A road wheel of a tracked robot has a hub with two discs, and each disc carries one of these rings, which in turn carries a rubber tyre. Measured from the wheel's middle plane, a disc reaches from 14 to 17.5 mm and is 89.08 ± 0.017 mm across. The tyre is a plain rubber ring, 10 mm wide, with a 91 mm bore and 100 mm outside. The track's guide horns run between the two rings, reach 6.45 mm from the middle plane and push sideways in turns. On the outer side a spring leaves room up to 20 mm. One wheel may have to bear 245 N, in grit and wet grass. Yearly need: 2,000.

This ring has to hold a tyre against side thrust and stay on its disc without screws. It is turned from 6061-T6 tube, which wastes far less metal than bar, though most of the tube still goes to chips. The tyre's groove and the disc's seat are cut in one chucking, so the tyre runs true.

The seat is 89 ± 0.017 mm, 0.08 mm under the disc. Even if only the ring stretched, that would be 0.08 / 89 × 69,000 = 62 MPa, and 88 MPa at the tightest, far below yield. A lip 1.5 mm thick, open to 81 mm, stops the ring on the disc's outer face. The horns push the ring outward, away from that stop, so the press alone holds it. At the loosest, 0.046 mm, the ring is stretched to 36 MPa. Lip and seat, 17 mm² in section, then pull with about 600 N and grip the disc with 2π × 600 × 0.15 = 570 N. A push at one place prises the ring off about its far side and meets half of that, 280 N, which is still more than the 245 N that a whole wheel bears.

Outside, a groove 10 mm wide and 93 mm across stretches the tyre by about 2%. Flanges 1 mm wide and 95 mm across keep it from being pushed off by the horns. The ring is 12 mm wide and lies from 7 to 19 mm off the middle plane, so it clears both horns and spring.

The part in FreeCAD (millimetres):

```python
"""Wheel rim. z = 0 is its outer face, 19 mm from the wheel's middle plane, and z rises toward that plane."""

import FreeCAD as App
import Part
from FreeCAD import Vector

RIM_D = 95
RIM_LIP_D = 81
RIM_W = 12
RIM_SEAT_D = 89
RIM_LIP = 1.5
HUB_DISC = 3.5
TYRE_SEAT_D = 93
TYRE_W = 10
TYRE_FLANGE = (RIM_W - TYRE_W) / 2
RIM = [(RIM_D, 0, TYRE_FLANGE, 0.3), (TYRE_SEAT_D, TYRE_FLANGE, RIM_W - TYRE_FLANGE, 0), (RIM_D, RIM_W - TYRE_FLANGE, RIM_W, 0.3)]
RIM_BORE = [(RIM_LIP_D, 0, RIM_LIP, 0.3), (RIM_SEAT_D, RIM_LIP, RIM_LIP + HUB_DISC + 1, 0.3), (RIM_SEAT_D + 1, RIM_LIP + HUB_DISC + 1, RIM_W, 0.3)]


def contour(steps, bore=False):
    """Radius and z along a stepped round face, with its proud corners chamfered."""
    sense, points = -1 if bore else 1, []
    for k, (d, start, end, edge) in enumerate(steps):
        first, last = (edge and (not 0 <= j < len(steps) or sense * (d - steps[j][0]) > 2 * edge) for j in (k - 1, k + 1))
        points += [(d / 2 - sense * edge, start), (d / 2, start + edge)] if first else [(d / 2, start)]
        points += [(d / 2, end - edge), (d / 2 - sense * edge, end)] if last else [(d / 2, end)]
    return points


def turned(outside, bore):
    points = [Vector(r, 0, z) for r, z in contour(outside) + contour(bore, True)[::-1]]
    half = Part.Face(Part.makePolygon(points + points[:1]))
    return half.revolve(Vector(0, 0, 0), Vector(0, 0, 1), 360)


rim = turned(RIM, RIM_BORE)

result = rim
Part.show(result)
```
